This plate closes a forearm cuff and carries the two servos of a wrist-tugging device. Datum: its middle, x across the arm, y toward the elbow.
- Servo output axes at (±53, -14), pointing away from the arm. Bodies are 12.2 x 23 mm, centred at y -19.5. Their lugs bear on the arm side, with M2 holes 28 mm apart along y.
- Each servo gives up to 0.25 N m.
- The cuff, 92 x 74 mm, takes M2.5 screws at (±41, ±33).
- A power bank lies against the back. Its 11.5 mm button at (34.5, -2.5) must be pressed by finger, and its charge lamp at (-41, 17.5) seen.
- A 4.8 mm cord guide stands through at (0, -32) and must not load the plate.
- Five a year, used indoors.

Clear cast acrylic shows the charge lamp without another hole. A laser cuts the whole outline from 2 mm sheet with no tooling.

The plate matches the cuff's 74 mm and is 130 mm long, which leaves 5.7 mm outside each servo window. The windows are 12.6 x 23.4 mm, 0.2 mm clear of the servo on every side. A torque of 0.25 N m over the 28 mm screw pitch loads each screw by 9 N, or about 2 MPa on the hole's wall.

The button's hole is 13.5 mm, so the finger can press it home. The guide's is 5.8 mm, which keeps 0.5 mm of air round it.

The thinnest places are the 1.2 mm webs between windows and lug holes. The servo's own hole pitch sets them, so the lug screws are tightened lightly.

The model, in FreeCAD:

```python
"""Plate."""

import FreeCAD as App
import Part
from FreeCAD import Vector

PLATE_L, PLATE_W, PLATE_T, PLATE_R = 130, 74, 2, 5
PLATE_SCREWS = [(sx * 41, sy * 33) for sx in (-1, 1) for sy in (-1, 1)]
M2_CLEAR = 2.2
M25_CLEAR = 2.9
PRINT_GAP = 0.5
BUTTON_AT, BUTTON_D = (34.5, -2.5), 11.5
FINGER_HOLE = BUTTON_D + 4 * PRINT_GAP  # in the plate, over the button
SERVO_SPAN, SERVO_Y = 106, -14
SERVO_L, SERVO_W, SERVO_OFFSET = 23, 12.2, 5.5
LUG_PITCH = 28
WINDOW = (SERVO_W + 0.4, SERVO_L + 0.4, 0.8)
GUIDE_AT = (0, -32)
GUIDE_D = 4.8
GUIDE_HOLE = GUIDE_D + 2 * PRINT_GAP  # in the plate
SERVO_WINDOWS = [(side * SERVO_SPAN / 2, SERVO_Y - SERVO_OFFSET) for side in (-1, 1)]
LUG_SCREWS = [(x, y + end * LUG_PITCH / 2) for x, y in SERVO_WINDOWS for end in (-1, 1)]


def rounded_box(at, length, width, radius, bottom, top):
    """A box centred on at, with its upright edges rounded."""
    x, y = at
    corner = Vector(x - length / 2, y - width / 2, bottom)
    box = Part.makeBox(length, width, top - bottom, corner)
    upright = [e for e in box.Edges if e.BoundBox.ZLength > (top - bottom) / 2]
    return box.makeFillet(radius, upright)


def hole(at, diameter):
    """A cutter that goes right through the plate."""
    return Part.makeCylinder(diameter / 2, PLATE_T + 2, Vector(*at, -PLATE_T - 1))


plate = rounded_box((0, 0), PLATE_L, PLATE_W, PLATE_R, -PLATE_T, 0)
cutters = [rounded_box(at, *WINDOW, -PLATE_T - 1, 1) for at in SERVO_WINDOWS]
cutters += [hole(at, M25_CLEAR) for at in PLATE_SCREWS]
cutters += [hole(at, M2_CLEAR) for at in LUG_SCREWS]
cutters.append(hole(BUTTON_AT, FINGER_HOLE))
cutters.append(hole(GUIDE_AT, GUIDE_HOLE))

result = plate.cut(cutters)
Part.show(result)
```
